A sensor in the tip of a forklift's fork has a 3.5 mm cable, and this part guards it along the fork's underside, 600 a year. The fork is an inverted steel channel whose inner walls stand 70 mm either side of its centre line, with a 5 mm weld fillet in each upper corner; its walls run straight from the fork's root to 905 mm ahead of it, and the cable needs free ends to bend at both. When the fork is down, a fixed leg fills most of the channel: it is 116 mm wide, with its top 7 mm below the channel's roof and 8 mm bevels on its upper edges, and farther out it narrows to 100 mm at the same height, between two 12 mm cheeks that make it 124 mm wide and lie 15 mm below the roof. Grit and splinters get in.

The only free space is the upper corner of the channel, above the leg's bevel. I use plain steel tube, 8 mm outside and 6 mm inside, sawn to 855 mm and tacked to the roof. S235 welds to the fork without trouble and takes knocks from splinters that would cut a plastic sleeve.

The 6 mm bore passes a 3.5 mm cable easily, though not a moulded plug, so the plug goes on afterwards.

The tube lies 4 mm off the channel's wall, which keeps it clear of the 5 mm fillet at the roof. On the other side it passes the leg's bevel by about 6.6 mm, and the wider part farther out by 7. It starts 20 mm from the root and stops 30 mm before the straight walls end, which leaves the cable room to turn at both mouths. Square edges there would chafe the cable, so after sawing both ends are deburred and their edges broken by 0.3 mm, inside and out. Open mouths would also let grit in, so neutral-cure silicone sealant closes them round the cable once it is through. To change the cable, one has to cut the sealant out first.

CAD program (CadQuery, mm):

```python
"""Fork conduit, drawn upright: z = 0 is its end 20 mm ahead of the fork's root, and z runs toward the fork's tip."""

import cadquery as cq

FACE_X = 715
TAPER_X = 1620
CONDUIT_D = 8
CONDUIT_X = (FACE_X + 20, TAPER_X - 30)

bore = CONDUIT_D - 2
d = CONDUIT_D
high = CONDUIT_X[1] - CONDUIT_X[0]
edge = 0.3  # square edges would chafe the cable; sealant closes both mouths round it

result = (
    cq.Workplane("XY")
    .circle(d / 2)
    .circle(bore / 2)
    .extrude(high)
    .edges("%CIRCLE")
    .chamfer(edge)
)
```
